At the back of a wafer dryer's bowl, a turning sleeve 35 mm in diameter passes through the wall. Design the fixed ring round it, which seals the bowl and bolts it to the motor mount. Distances run forward from the mount's front face.

- Bowl back: 2 mm 316L sheet with a 160.2 mm opening, inner face at 18 mm. The joint must be smooth inside.
- Lip seal 35 × 50 × 7 mm, at 9 to 16 mm.
- A seal cartridge, 70 mm in diameter, reaches 6 mm forward and centres the ring. A 70 × 1.5 mm O-ring seals on it.
- Mount: eight M6 screws on a 148 mm circle, 15° each side of the vertical and horizontal. They reach 8 mm forward.
- The axis falls 10° toward the rear. Water that passes the lip must run out visibly before it reaches the cartridge.
- Load: half of the bowl, 14 kg estimated, so 69 N.
- Deionised water must pick up no ions.
- 200 a year.

Every seat here is round and shares one axis, so the hub is turned. I take 316L because it meets deionised water and is welded to a 316L bowl; it is electropolished afterwards.

A step 160 mm in diameter and 2 mm high fills the bowl's opening. It centres the hub for welding and ends flush inside, so no ledge holds water.

The lip seal sits in a 50 mm bore against a 2 mm ledge, whose 38 mm hole clears the sleeve by 1.5 mm. Behind it a 70 mm bore fits the cartridge, with a groove 72.3 mm in diameter that squeezes the O-ring by about a fifth.

Between the two seals a room 3 mm long stays free. A 4.5 mm hole leads down from it. As the hole is wider than the room is long, it also drains the low rear edge. The lowest pair of screws stands either side of it.

The M6 holes are blind, 12 mm deep, and leave 6 mm of metal toward the bowl.

CAD program (OpenSCAD, mm):

```openscad
// Bowl hub. Holds the lip seal, and is centred by the ferrofluid cartridge, on which an O-ring seals.
// What passes the lip leaves the room between them by the weep hole.
// The origin is on the axis, level with the bowl back's inner face, so the mount's front face lies at z = -18; z points forward, and -y down.
// Depths run the other way, to the rear from the dryer's front face

$fn = 96;
eps = 0.01;

BOWL_T = 2;
BOWL_END = 246;
HUB_D = 170;
HUB_STEP_D = 160;
HUB_END = 264;
HUB_CIRCLE = 148;
HUB_HOLE_DEPTH = 12;
HUB_ANGLES = [for (quarter = [0 : 90 : 270], side = [-1, 1]) quarter + side * 15];
SPACER_D = 35;
LIP_SEAL = [50, 7];
LIP_SEAL_DEPTH = 248;
CARTRIDGE_D = 70;
CARTRIDGE_SPAN = [258, 286];
DRAIN_ROOM = [LIP_SEAL_DEPTH + LIP_SEAL[1], CARTRIDGE_SPAN[0]];
HUB_WEEP_D = 4.5;
HUB_GROOVE = [72.3, 2];
HUB_RING_DEPTH = 260.5;

step = BOWL_END + BOWL_T;
throat = SPACER_D + 3;
ledge = DRAIN_ROOM[0];

// (diameter, depth) round the section of a piece on the rotor's axis, whose origin lies at the depth front.
module axial_section(front, points) {
    polygon([for (p = points) [p[0] / 2, front - p[1]]]);
}

// A hole from the origin up along z, with a drill point beyond its depth if pointed.
module drill(d, depth, pointed = false) {
    rotate_extrude()
        polygon([
            [0, -eps],
            [d / 2, -eps],
            [d / 2, depth],
            [0, depth + (pointed ? 0.3 * d : 0)]
        ]);
}

difference() {
    rotate_extrude($fn = 288)
        axial_section(BOWL_END, [
            [throat, BOWL_END],
            [HUB_STEP_D, BOWL_END],
            [HUB_STEP_D, step],
            [HUB_D, step],
            [HUB_D, HUB_END],
            [CARTRIDGE_D + 2, HUB_END],
            [CARTRIDGE_D, HUB_END - 1],
            [CARTRIDGE_D, ledge],
            [LIP_SEAL[0] + 1, ledge],
            [LIP_SEAL[0], ledge - 1],
            [LIP_SEAL[0], LIP_SEAL_DEPTH],
            [throat, LIP_SEAL_DEPTH]
        ]);

    // O-ring groove
    translate([0, 0, BOWL_END - HUB_RING_DEPTH])
        cylinder(d = HUB_GROOVE[0], h = HUB_GROOVE[1], center = true, $fn = 288);

    // weep hole
    translate([0, -HUB_D / 2, BOWL_END - (DRAIN_ROOM[0] + DRAIN_ROOM[1]) / 2])
        rotate([-90, 0, 0])
            drill(HUB_WEEP_D, (HUB_D - CARTRIDGE_D) / 2 + 1, pointed = true);

    // screw holes
    for (a = HUB_ANGLES)
        rotate([0, 0, a])
            translate([HUB_CIRCLE / 2, 0, BOWL_END - HUB_END])
                drill(6, HUB_HOLE_DEPTH);
}
```
